Inside each clockwise-turning propeller blade of a cargo drone sits a core, over which a nylon skin is then moulded; 8,000 are needed a year. Measured from the blade's pivot, the finished blade is 630 mm long and solid, 15 mm thick out to 60 mm, about 10 mm at 160 mm and under 5 mm at 532 mm, with a root 42 mm wide. A 12 mm steel sleeve passes through the pivot, and a 3.5 mm tapping screw for balance enters the upper face at 30 mm; at full speed the whole blade pulls with 6.4 kN and lifts 260 N, in sun and rain.

A 15 mm root moulded in one go would cool too slowly and leave voids where the load is highest. The core is therefore at most 6 mm thick over its length, which leaves 4.5 mm of skin on each side at the root. PA6-GF30 bonds with a skin of the same nylon.

The core follows the blade's twist. It lies between 5 and 56 % of the chord, where the section is thick, and ends at about 480 mm, since the blade beyond is thin enough to mould alone.

Round the pivot a 19 mm boss rises to both faces of the finished blade, so the second tool can hold the core's root at mid-thickness. Its 12.2 mm hole takes the sleeve. An 8 mm boss rises to the upper face at 30 mm, with a 2.8 mm pilot hole for the balance screw. It is gated at the root, so the fibres tend to lie along the pull.

Held by these bosses alone, the last 450 mm of the core, which thins from 6 to about 1.5 mm, would stand free in the second tool, and the melt would push it across the 2 to 4 mm left for the skin and against the tool's wall. So 4 mm studs rise to the finished surface, opposite each other on both faces, and alternately near the core's front and rear edges. They start at 80 mm, 45 mm apart, and close up evenly to 15 mm apart at its end: there, a span of 50 mm would bend about 2 mm if the melt pressed only 0.1 MPa harder on one face than on the other. From one stud to the next along the same edge, the core bends less than 1 mm by the same sum. The last studs, at 473 mm, stand near both edges, as one alone would leave a corner of the end free. No fibres cross the joint between a stud and the skin, so elsewhere only one stud on each face weakens any section.

The part in CadQuery (millimetres):

```python
"""Blade spar CW."""

import math
import cadquery as cq

DRAFT = 1
PILOT = 2.8
ROOT_T = 15
ROOT_R = 21
SLEEVE_D = 12
NECK_END, NECK_RUN_OUT = 60, 100  # the root keeps the eye's thickness through the neck, and then thins into the aerofoil
TRIM_SCREW_X = 30
TRIM_HOLE_L = 7.2
TRIM_BOSS_D = 8
BLADE_ROWS = [  # from the pivot: x, leading edge y and z, trailing edge y and z, thickness
    (12, 17, 0, -17, 0, 10), (32, 20, 0.5, -22, -0.5, 12.6), (52, 25, 2.5, -33, -6, 15), (72, 31, 6.5, -48, -17, 14.6), (95, 38, 9.5, -61, -28, 12.4),
    (122, 42, 12, -66, -33, 10.6), (160, 43, 12, -64, -30, 10), (232, 42, 10, -59, -22, 9.2), (332, 40, 7.5, -52, -14.5, 8), (432, 36, 5, -43, -10.5, 6.6),
    (532, 30, 3, -34, -8.3, 4.8), (580, 27, 2, -30, -7.2, 3.8), (608, 23, 1, -28, -6.5, 3), (622, 13, -0.8, -27, -6.3, 2.4), (630, -4, -3.2, -26, -6.2, 1.8)]
CAMBER, TRAILING_T, THICKEST_AT, BLADE_STEP = 0.045, 0.9, 0.2, 24  # thickest at a fifth of the chord, so that the blade twists about its line of lift
SPAR_END, SPAR_CHORD, SPAR_EYE_D, SKIN_T, THIN_SKIN_T = 490, (0.05, 0.56), 19, 3.1, 2.1  # the skin thins toward the spar's end
SPAR_T = 6  # at most; in the eye and the neck the skin makes up the rest
STUD_D, STUD_SHARES = 4, (0.13, 0.48)  # shares of the blade's chord, near the spar's front and rear edges
STUD_X = (80, 125, 168, 208, 246, 281, 314, 344, 372, 397, 420, 440, 458, 473)  # closer together as the spar thins


def tan(angle):
    return math.tan(math.radians(angle))


def inset(points, by):
    """The polygon with each side moved inward."""
    ps = [cq.Vector(*p, 0) for p in points]
    turn = math.copysign(1, sum(a.cross(b).z for a, b in zip(ps, ps[1:] + ps[:1])))
    normals = [cq.Vector(0, 0, turn).cross((b - a).normalized()) for a, b in zip(ps, ps[1:] + ps[:1])]
    moved = [p + (m + n) * (by / (1 + m.dot(n))) for p, m, n in zip(ps, normals[-1:] + normals, normals)]
    return [(p.x, p.y) for p in moved]


def outline(points, radii, z):
    """A polygon at a height, its corners rounded by one radius each."""
    ps, corners, edges = [cq.Vector(*p, z) for p in points], [], []
    for before, p, after, r in zip(ps[-1:] + ps, ps, ps[1:] + ps[:1], radii):
        a, b = (before - p).normalized(), (after - p).normalized()
        half = a.getAngle(b) / 2
        run = r / math.tan(half)
        corners.append((p + a * run, p + (a + b).normalized() * (r / math.sin(half) - r), p + b * run) if r else (p, p, p))
    for (start, middle, end), following, r in zip(corners, corners[1:] + corners[:1], radii):
        if r:
            edges.append(cq.Edge.makeThreePointArc(start, middle, end))
        edges.append(cq.Edge.makeLine(end, following[0]))
    return cq.Wire.assembleEdges(edges)


def stack(levels, radii):
    """A ruled loft through outlines, each given as (height, points); its flat sides are true planes."""
    loft = cq.Solid.makeLoft([outline(points, radii, z) for z, points in levels], True)
    straight = lambda e: abs(e.Length() - (e.endPoint() - e.startPoint()).Length) < 1e-6
    sides = [cq.Face.makeFromWires(side.outerWire()) if all(straight(e) for e in side.Edges()) else side for side in loft.Faces()]
    return cq.Workplane(obj=cq.Solid.makeSolid(cq.Shell.makeShell(sides)))


def parted(points, below, z, above, radii, draft=DRAFT):
    """An extrusion that narrows both ways from a parting at z."""
    return stack([(below, inset(points, (z - below) * tan(draft))), (z, points), (above, inset(points, (above - z) * tan(draft)))], radii)


def turned(profile, at=(0, 0, 0)):
    """A solid of revolution about z from (radius, z) points."""
    return cq.Workplane("XZ").polyline(profile).close().revolve(360, (0, 0, 0), (0, 1, 0)).translate(at)


def pin(d, z0, z1, at=(0, 0), draft=0):
    """A round from z0, where it is d across, to z1."""
    return turned([(0, z0), (d / 2, z0), (d / 2 - abs(z1 - z0) * tan(draft), z1), (0, z1)], (*at, 0))


def even_rows():
    """The blade's sections, with more of them where its rows lie far apart, so that the loft stays fair."""
    rows = []
    for before, a, b, after in zip(BLADE_ROWS[:1] + BLADE_ROWS, BLADE_ROWS, BLADE_ROWS[1:], BLADE_ROWS[2:] + BLADE_ROWS[-1:]):
        span = b[0] - a[0]
        steps = max(round(span / BLADE_STEP), 1 + (a[0] < 125))
        for t in (k / steps for k in range(steps)):
            rows.append(tuple(p + (q - p) * t * t * (3 - 2 * t) + span * t * (1 - t) * ((1 - t) * (q - o) / (b[0] - before[0]) - t * (r - p) / (after[0] - a[0]))
                              for o, p, q, r in zip(before, a, b, after)))
    return [*rows, BLADE_ROWS[-1]]


def camber_point(row, share):
    """A point of a section's middle line, from the leading edge (0) to the trailing edge (1)."""
    x, y0, z0, y1, z1, _ = row
    arch = CAMBER * (y0 - y1) * min(max((x - BLADE_ROWS[1][0]) / 60, 0), 1)
    return cq.Vector(x, y0 + (y1 - y0) * share, z0 + (z1 - z0) * share + arch * 4 * share * (1 - share))


def aerofoil(row, chord=(0, 1), skin=0.0):
    """A section round the middle line, over a share of the chord."""
    shares, swell = [0.015, 0.06, 0.16, 0.32, 0.52, 0.76, 1], lambda s: math.sqrt(s / THICKEST_AT) * ((1 - s) / (1 - THICKEST_AT)) ** 2
    half = lambda s: cq.Vector(0, 0, ((row[5] - 2 * skin - TRAILING_T * math.sqrt(THICKEST_AT)) * swell(s) + TRAILING_T * math.sqrt(s)) / 2)
    middle = lambda s: camber_point(row, chord[0] + (chord[1] - chord[0]) * s)
    points = [*(middle(s) + half(s) for s in shares[::-1]), middle(0), *(middle(s) - half(s) for s in shares)]
    steps = [*(-math.sqrt(s) for s in shares[::-1]), 0, *(math.sqrt(s) for s in shares)]
    return cq.Wire.assembleEdges([cq.Edge.makeSpline(points, parameters=steps), cq.Edge.makeLine(points[-1], points[0])])


def blade_root(thickness=ROOT_T, skin=0.0):
    """The flat eye, whose tongue runs through the neck and out into the aerofoil."""
    r, half, end = ROOT_R - skin, thickness / 2, 76 - 2 * skin
    plan = [(-r, -r), (TRIM_SCREW_X - skin, -r), (end, 4), (end, 8), (TRIM_SCREW_X, r), (-r, r)]
    ramp = (
        cq.Workplane("XZ")
        .polyline([(-30, -half), (NECK_END, -half), (NECK_RUN_OUT, 0), (NECK_RUN_OUT, 1), (NECK_END, half), (-30, half)])
        .close()
        .extrude(30, both=True)
    )
    return parted(plan, -half, 0, half, [r - 2, 40, 0, 0, 40, r - 2], 3).intersect(ramp)


def blade_holes():
    return pin(SLEEVE_D + 0.2, -ROOT_T, ROOT_T), pin(PILOT, ROOT_T / 2 + 1, ROOT_T / 2 - TRIM_HOLE_L, (TRIM_SCREW_X, 0), 0.6)


def spar_studs():
    """They hold the spar in the second tool, and end in the finished blade's two faces; front and rear by turns, and both at the end."""
    rows, tip, studs = even_rows(), STUD_D / 2 - ROOT_T * tan(DRAFT), []
    blade = cq.Workplane(obj=cq.Solid.makeLoft([aerofoil(row) for row in rows]))
    stud = turned([(0, -ROOT_T), (tip, -ROOT_T), (STUD_D / 2, 0), (tip, ROOT_T), (0, ROOT_T)])
    for x, share in [*((x, STUD_SHARES[k % 2]) for k, x in enumerate(STUD_X)), (STUD_X[-1], STUD_SHARES[0])]:
        a, b = next((a, b) for a, b in zip(rows, rows[1:]) if b[0] > x)
        row = [p + (q - p) * (x - a[0]) / (b[0] - a[0]) for p, q in zip(a, b)]
        studs.append(stud.translate(camber_point(row, share)).intersect(blade))
    return studs


def spar_form():
    skin = lambda row: max(SKIN_T + (THIN_SKIN_T - SKIN_T) * row[0] / SPAR_END, (row[5] - SPAR_T) / 2)
    spar = cq.Workplane(obj=cq.Solid.makeLoft([aerofoil(row, SPAR_CHORD, skin(row)) for row in even_rows() if row[0] < SPAR_END]))
    spar = spar.union(blade_root(SPAR_T, SKIN_T))
    for s in (-1, 1):
        spar = spar.union(pin(SPAR_EYE_D, 0, s * ROOT_T / 2, draft=3))
    spar = spar.union(pin(TRIM_BOSS_D, 0, ROOT_T / 2, (TRIM_SCREW_X, 0), 3))
    for stud in spar_studs():
        spar = spar.union(stud)
    return spar


def make_blade_spar_ccw():
    """Moulded first, and then moulded over: the blade is solid from eye to tip, and neither shot is too thick to pack."""
    spar = spar_form()
    for hole in blade_holes():
        spar = spar.cut(hole)
    return spar


result = make_blade_spar_ccw().mirror("XZ")
```
